Two thin steel stays hold up a light guard ring round the arm of a clay target thrower. This part gives them their footing on the thrower's head. The datum is the arm's upright shaft axis.

- Head: a steel tube 38.1 mm wide runs fore and aft over this part, which is attached to its flat underside.
- Bearing housing: a steel tube, 22.2 mm across, comes down through this part on the datum.
- Stays: 5.9 mm rod, each ending in a flat eye 20 mm across outside. The eyes lie beside the head tube, level with its underside, centred 32 mm to the left and right of the datum. Each is clamped by an 8 mm bolt from above and must come off for replacement.
- Loads: the ring's weight and occasional knocks, which try to turn the stays.
- Outdoors; 2,000 a year.

Both eyes lie at one level, so a single flat plate under the tube serves them and needs no folds. It is S235, 7.94 mm thick, which takes a full M8 thread. The bolts then need no nuts underneath and can be fitted from above with one spanner.

The lugs have a radius of 12 mm and so support the whole of each 20 mm eye, which helps friction to resist turning. Around the housing the plate widens to an 18 mm radius, leaving a ring almost 7 mm wide outside the 22.5 mm hole. Straight tangents join the three circles, so the outline has no inside corners.

At this volume it is laser cut, then drilled and tapped. It is welded to the head and powder coated with it, with the threads masked.

The model, in FreeCAD:

```python
"""Stay plate."""

from math import acos, cos, sin

import FreeCAD as App
import Part
from FreeCAD import Vector

THICK = 7.94
HOUSING_HOLE = 22.5
LUG_X, LUG_R, LUG_MID_R = 32, 12, 18


def stay_plate_outline():
    lean = acos((LUG_MID_R - LUG_R) / LUG_X)
    (mid_x, mid_y), (lug_x, lug_y) = [
        (r * cos(lean) + x, r * sin(lean)) for x, r in ((0, LUG_MID_R), (LUG_X, LUG_R))
    ]
    edges = [
        Part.LineSegment(Vector(mid_x, mid_y), Vector(lug_x, lug_y)),
        Part.Arc(Vector(lug_x, lug_y), Vector(LUG_X + LUG_R, 0), Vector(lug_x, -lug_y)),
        Part.LineSegment(Vector(lug_x, -lug_y), Vector(mid_x, -mid_y)),
        Part.Arc(Vector(mid_x, -mid_y), Vector(0, -LUG_MID_R), Vector(-mid_x, -mid_y)),
        Part.LineSegment(Vector(-mid_x, -mid_y), Vector(-lug_x, -lug_y)),
        Part.Arc(Vector(-lug_x, -lug_y), Vector(-LUG_X - LUG_R, 0), Vector(-lug_x, lug_y)),
        Part.LineSegment(Vector(-lug_x, lug_y), Vector(-mid_x, mid_y)),
        Part.Arc(Vector(-mid_x, mid_y), Vector(0, LUG_MID_R), Vector(mid_x, mid_y)),
    ]
    return Part.Wire([edge.toShape() for edge in edges])


plate = Part.Face(stay_plate_outline()).extrude(Vector(0, 0, THICK))
plate = plate.cut(Part.makeCylinder(HOUSING_HOLE / 2, THICK))
for x in (-LUG_X, LUG_X):
    plate = plate.cut(Part.makeCylinder(8 / 2, THICK, Vector(x, 0, 0)))  # M8

result = plate
Part.show(result)
```
